Each end of an air actuator's cylinder is closed by a screwed-on cap, and the joint has to hold greasy air at 8 bar while letting it pass from a gallery into the cylinder. From the cylinder's axis, the body's flat end has a 63 mm bore, chamfered to 64.2 mm, and a 4 mm gallery hole 29.5 mm to one side and 21 mm down; the cap has a rebate 1.2 mm deep, 69.6 mm round, with a lobe 10.6 mm wide reaching round the gallery. The other end is its mirror image, so an actuator takes two seals and a year 10,000.

Bore and gallery carry the same air at this joint, so they need one seal round both, not one each. That makes a keyhole-shaped loop, open between gallery and bore, which no standard O-ring follows without a shaped groove. A flat gasket cut from NBR sheet does, and NBR stands the grease.

- **Thickness:** 1.5 mm in a 1.2 mm rebate. The cap closes metal to metal and squeezes the rubber by 0.3 mm, or 20%, however hard the screws are pulled.
- **Outline:** 69.2 mm round with a 10.2 mm lobe, 0.2 mm inside the rebate all round, so it drops in. The rebate's wall then backs it against the air.
- **Width:** the inside follows the 63 mm bore. Past the bore's chamfer, 2.5 mm still bears on the body.
- **Both ends:** it is flat and plain on both faces, so the same piece turned over fits the mirrored end.

The part in build123d (millimetres):

```python
"""Cap gasket."""

from build123d import *

GASKET_T = 1.5
BORE_D = 63
GALLERY, GALLERY_D = (-29.5, -21), 4  # from the bore's axis
CUT = Mode.SUBTRACT


def keyhole(d, width):
    """Outline round the bore and the air gallery."""
    way = Vector(GALLERY)
    with BuildSketch() as s:
        Circle(d / 2)
        SlotCenterPoint(way / 2, way, width)
    return s.sketch


with BuildPart() as p:
    extrude(keyhole(BORE_D + 6.2, GALLERY_D + 6.2), GASKET_T)
    extrude(keyhole(BORE_D, GALLERY_D), GASKET_T, mode=CUT)

result = p.part
```
